Six hundred a year are needed of a ring that holds a roller screw's nut in its housing. When the actuator pulls, this ring takes the whole load. Datum: the nut's rear face.

- Housing: 52 mm outside, female M48 × 1.5, ending 11 mm behind the datum. Nothing may stand out beyond that end.
- Nut: its rear face bears between 40 and 44 mm in diameter.
- The screw is 21 mm across and turns inside. Its 26 mm collar must pass through the ring at assembly.
- Behind is a rubber stop, 44 mm bore and 52 mm outside, that touches the housing's end.
- Pull: 14,679 N, reversing with every stroke.
- The nut is packed with grease, which should stay in.
- It is tightened from behind, with the screw already in place and standing about 90 mm out of the housing's end.

The ring screws in flush, so the full 11 mm depth is available for thread. After the 1.2 mm lead-ins, 8.6 mm of M48 × 1.5 carries the pull: 14,679 / (π × 48 × 8.6 / 2) = 23 MPa in shear. The nut bears just inside the thread, so the ring hardly bends. 42CrMo4 leaves a wide margin for a load that reverses on every stroke. The same reversing could unscrew the ring, so it goes in with thread locker, on threads cleaned of grease.

The bore is 27 mm. That passes the 26 mm collar with 0.5 mm all round, and it covers most of the nut's open end, which helps to keep grease on the rollers.

A hexagon or slots would stand out or cut the thread, so two blind holes take a tubular pin spanner, which passes over the screw and its 26 mm collar. They are 4 mm across and 5 mm deep on a 37 mm circle, which keeps them inside the rubber stop's bore. The ring is turned, threaded and parted from bar, and the holes are drilled in a jig.

The part in build123d (millimetres):

```python
"""Locking cap."""

import math
from build123d import *

LEAD_IN = 0.5
CAP_D, CAP_BORE, CAP_L, CAP_PCD, CAP_PIN_D, CAP_PIN_DEEP = 48, 27, 11, 37, 4, 5  # it passes over the screw's collar


def polar(radius, angle):
    return radius * math.cos(math.radians(angle)), radius * math.sin(math.radians(angle))


def circle_of(pcd, count, start=0):
    return [polar(pcd / 2, start + 360 * k / count) for k in range(count)]


CAP_HOLES = circle_of(CAP_PCD, 2)


def half_section(*corners):
    """The sketch of a turned piece, from its corners: (diameter, z) or (diameter, z, chamfer)."""
    with BuildSketch(Plane.XZ) as sketch:
        Polygon(*[(d / 2, z) for d, z, *_ in corners], align=None)
        for d, z, *size in corners:
            if size:
                chamfer(sketch.vertices().sort_by_distance((d / 2, z, 0))[0], size[0])
    return sketch.sketch


def drill_point(d):
    return d / 2 / math.tan(math.radians(59))


def blind_hole(d, depth):
    """What a drill takes out below z = 0."""
    with BuildPart(mode=Mode.PRIVATE) as hole:
        revolve(half_section((0, 0), (0, -depth - drill_point(d)), (d, -depth), (d, 0)), Axis.Z)
    return hole.part


def on_rear(points, z):
    return [Location((x, y, z)) for x, y in points]


THREAD_LEAD_IN = 1.2

with BuildPart() as cap:
    revolve(half_section((CAP_BORE, 0, LEAD_IN), (CAP_D, 0, THREAD_LEAD_IN), (CAP_D, CAP_L, THREAD_LEAD_IN), (CAP_BORE, CAP_L, LEAD_IN)), Axis.Z)
    with Locations(*on_rear(CAP_HOLES, CAP_L)):  # for a pin spanner
        add(blind_hole(CAP_PIN_D, CAP_PIN_DEEP), mode=Mode.SUBTRACT)

result = cap.part
```
